- Ties a haul rope to the trolley of a greenhouse boom.
- Datum: the rope's axis, at the trolley's middle. The rope is 5 mm thick and runs along the travel.
- Below: two 40 mm square cross tubes, their tops 80 mm under the rope, covering 25 to 65 mm before and behind the middle.
- Above: a 150 × 40 mm clamp plate with eight M6 bolts, at ±19 and ±57 mm along the rope and ±9 mm across it.
- Fixed hooks on the track pass round the rope. They fill the space beyond 27 mm on one side. Their lip passes 18 to 40 mm below the rope and reaches 30 mm to the other side.
- Pull on the trolley: 500 N, peak 750 N. The strands are also tensioned to about 965 N each.
- Humid, with fertiliser salts.
- 150 needed a year.

The hooks decide the shape: nothing may stand straight below the rope. So the plate is an angle, with a shelf under the rope and a leg 45 mm to the open side. That leaves 12 mm between leg and hook lip, and the shelf's edge at 20 mm clears the hook's back by 7 mm.

The offset twists the leg. At 750 N × 45 mm = 34 N m, a 118 × 6 mm section sees 24 MPa, so 6 mm S235 is ample.

The shelf is 150 mm long to match the clamp, and its top touches the underside of the rope. Its eight 6.6 mm holes leave 3.2 mm between hole edge and rope. The leg narrows to 118 mm at the foot and ends 6 mm short of the tubes' outer edges, which leaves room for a weld.

It is laser-cut, bent once with a 9 mm inside radius, welded on and galvanised with the trolley.

The part in FreeCAD (millimetres):

```python
"""Tow plate."""

import FreeCAD as App
import Part
from FreeCAD import Vector

HEAVY = 6
CLEAR = {4: 4.5, 6: 6.6, 8: 9, 10: 11, 12: 13.5}  # clearance holes
SLEEVE = 50
RAIL_Z = 2810
CROSS = 40
CROSS_Z = 2650
CROSS_Y = (SLEEVE + CROSS) / 2
DECK_Z = CROSS_Z + CROSS / 2
ROPE_D = 5
PULLEY_PITCH_D = 120
ROPE_Z = RAIL_Z - PULLEY_PITCH_D / 2
TOW_LEG_X = 45
TOW_CLAMP, TOW_HOLES = (150, 40), [(along, across) for along in (-57, -19, 19, 57) for across in (-9, 9)]  # four bolts hold each end of the rope
Z = Vector(0, 0, 1)


def prism(points, way):
    """A closed outline through points, extruded along way."""
    return Part.Face(Part.makePolygon(points + points[:1])).extrude(way)


def rounded(shape, middles, radius):
    """The shape with the edges about these middle points filleted."""
    edges = [e for e in shape.Edges if any(e.CenterOfMass.distanceToPoint(m) < 1e-3 for m in middles)]
    return shape.makeFillet(radius, edges)


def make_tow_plate():
    """About the rope. Its leg stands aside, so that the rope guides' hooks pass under it."""
    foot, half, shelf = DECK_Z - ROPE_Z, CROSS_Y + CROSS / 2 - 6, -(ROPE_D + HEAVY) / 2
    end, edge = TOW_CLAMP[0] / 2, -TOW_CLAMP[1] / 2
    top, bottom = shelf + HEAVY / 2, shelf - HEAVY / 2
    outer, inner = TOW_LEG_X + HEAVY / 2, TOW_LEG_X - HEAVY / 2

    # the bent sheet
    section = [(edge, top), (outer, top), (outer, foot), (inner, foot), (inner, bottom), (edge, bottom)]
    plate = prism([Vector(x, -end, z) for x, z in section], Vector(0, 2 * end, 0))
    plate = rounded(plate, [Vector(outer, 0, top)], 2.5 * HEAVY)
    plate = rounded(plate, [Vector(inner, 0, bottom)], 1.5 * HEAVY)

    # its outline, seen along x
    corners = [(-half, foot), (half, foot), (end, -36), (end, 0), (-end, 0), (-end, -36)]
    blank = prism([Vector(-2 * TOW_LEG_X, y, z) for y, z in corners], Vector(4 * TOW_LEG_X, 0, 0))
    blank = rounded(blank, [Vector(0, end, -36), Vector(0, -end, -36)], 10)
    plate = plate.common(blank)

    holes = [Part.makeCylinder(CLEAR[6] / 2, 2 * HEAVY, Vector(across, along, shelf - HEAVY), Z) for along, across in TOW_HOLES]
    return plate.cut(holes)


result = make_tow_plate()
Part.show(result)
```
